Behind a robot's tower a battery box 190 mm wide rests on two 16 mm square bars, and this part finishes its underside: it should hide the bars' front ends and close the gap to the tower from below. In mm behind the box's front, the bars run from 8 to 260, centred 64 to each side of the middle, and M6 bolts pass through box floor and bars at 18 and 64. The tower's back is 20 ahead of the box, and the robot's shell lies 32 below it. The box must rest level over the bars' whole length. One for each robot, 50 a year; wiped with wet cloths.

This is a cover that also gets clamped under the box, so thin sheet suits it: 1.5 mm 5052, laser-cut, bent and powder coated white. The two sides are bent first, then the front.

It is as wide as the box and reaches 18 mm ahead of it, which, seen from below, closes the gap to the tower but for 2 mm. Front and sides hang 20 mm down. That covers the front ends of the bars, whose undersides lie 17.5 mm below the box, and stays 12 mm clear of the shell.

The top lies between box and bars and would tilt the box if it stopped at the front. So a tongue 16 mm wide runs on along each bar to its end and packs the same 1.5 mm everywhere. Four 6.6 mm holes let the box's own bolts hold it, with no screws of its own.

The model, in OpenSCAD:

```openscad
// Box plinth. Drawn upside down: a top with a front and two sides, and a tongue along each bearer.
// The front looks to -y; y = 0 lies 60 behind the box's front, and z = 0 is the box's underside.

$fn = 96;
eps = 0.01;

CLEAR_6 = 6.6;

// Each spot at +x and at -x.
function both(spots) = [for (p = spots, side = [1, -1]) [side * p[0], p[1]]];

BEARER_X = 64;
BEARER_HOLES = [-42, 4];
BOX_LEGS = both([for (y = BEARER_HOLES) [BEARER_X, y]]);
BOX_W = 190;
BOX_T = 1.5;
PLINTH_FRONT = -78;
PLINTH_BACK = 14;
PLINTH_H = 20;
BEARER = 16;
BEARER_END = 200;

bend = 2 * BOX_T;
length = PLINTH_BACK - PLINTH_FRONT;

module rounded_rectangle(width, height, r) {
    offset(r = r)
        square([width - 2 * r, height - 2 * r], center = true);
}

// A U of sheet, open upward, bent at a radius of one thickness.
module channel(width, height, wall) {
    translate([0, height])
        difference() {
            rounded_rectangle(width, 2 * height, 2 * wall);
            rounded_rectangle(width - 2 * wall, 2 * (height - wall), wall);
            translate([-width / 2 - eps, 0])
                square([width + 2 * eps, height + eps]);
        }
}

module plinth() {
    difference() {
        union() {
            translate([0, PLINTH_BACK, 0])
                rotate([90, 0, 0])
                    linear_extrude(height = length - bend - BOX_T)
                        channel(BOX_W, PLINTH_H, BOX_T);

            rotate([90, 0, 90])
                linear_extrude(height = BOX_W - 2 * (bend + BOX_T), center = true)
                    difference() {
                        translate([PLINTH_BACK, 0])
                            channel(2 * length, PLINTH_H, BOX_T);
                        translate([PLINTH_BACK, -eps])
                            square([length + eps, PLINTH_H + 2 * eps]);
                    }

            // the front runs on to the corners
            translate([-BOX_W / 2, PLINTH_FRONT, bend + BOX_T])
                cube([BOX_W, BOX_T, PLINTH_H - bend - BOX_T]);

            for (p = both([[BEARER_X, PLINTH_BACK]]))
                translate([p[0] - BEARER / 2, p[1] - eps, 0])
                    cube([BEARER, BEARER_END - PLINTH_BACK + eps, BOX_T]);
        }

        for (p = BOX_LEGS)
            translate([p[0], p[1], -eps])
                cylinder(h = BOX_T + 2 * eps, d = CLEAR_6);
    }
}

plinth();
```
